- Keeps a water-cooled welding torch electrically apart from the metal clamp that holds it on a robot.
- Torch: shank Ø30. Above the clamp it grows to a Ø34 shoulder, which must stay 2 mm clear of the clamp.
- The clamp: bore 36, length 38 mm, split along one side by a 2.5 mm gap. It squeezes the sleeve onto the shank.
- A plastic key on the shank, 2.2 mm wide and reaching 20 mm from the axis, has to pass into that gap, from the clamp's upper end to 14 mm down.
- The sleeve goes in from above, before the torch.
- Make 150 a year.

Clamp and shank leave a 3 mm gap all round, and the sleeve fills it with acetal. Acetal insulates, turns cleanly and is tough enough to be squeezed again at every torch change. The cooling water keeps the shank's heat away from it.

A closed tube would resist the clamp. A 2.5 mm slit along the whole length lets it close on the shank, and the torch's key passes through the same slit into the clamp's gap.

At the upper end is a rim, 2 mm thick and Ø40. It stops the sleeve from sliding through, and it holds the torch's Ø34 shoulder 2 mm above the clamp. Without it the shoulder could sink to the clamp's bore, with only 1 mm between them. The outside is 0.02 mm under the clamp's bore, so it slips in by hand, helped by a 0.5 mm chamfer at the lower end.

CAD program (CadQuery, mm):

```python
"""Torch sleeve. Slit, and insulates the torch from the arm. z = 0 is the clamp's upper end, and z points down, so the rim lies at negative z."""

import cadquery as cq

LEAD_IN = 0.5
CLAMP_D, CLAMP_BORE, CLAMP_LENGTH, CLAMP_SLIT = 56, 36, 38, 2.5
TORCH_SHANK = 30

SLEEVE_RIM = 2
SLEEVE_CHAMFER = 0.3
SLEEVE_INNER = TORCH_SHANK / 2
SLEEVE_OUTER = CLAMP_BORE / 2 - 0.01
SLEEVE_PROFILE = [
    (SLEEVE_INNER, -SLEEVE_RIM + SLEEVE_CHAMFER),
    (SLEEVE_INNER + SLEEVE_CHAMFER, -SLEEVE_RIM),
    (CLAMP_BORE / 2 + 2, -SLEEVE_RIM),
    (CLAMP_BORE / 2 + 2, 0),
    (SLEEVE_OUTER, 0),
    (SLEEVE_OUTER, CLAMP_LENGTH - LEAD_IN),
    (SLEEVE_OUTER - LEAD_IN, CLAMP_LENGTH),
    (SLEEVE_INNER, CLAMP_LENGTH),
]

slit = (
    cq.Workplane("XY", origin=(0, 0, -SLEEVE_RIM))
    .box(CLAMP_D, CLAMP_SLIT, SLEEVE_RIM + CLAMP_LENGTH, centered=(False, True, False))
)

sleeve = (
    cq.Workplane("XZ")
    .polyline(SLEEVE_PROFILE)
    .close()
    .revolve(360, (0, 0), (0, 1))
    .cut(slit)
)

result = sleeve
```
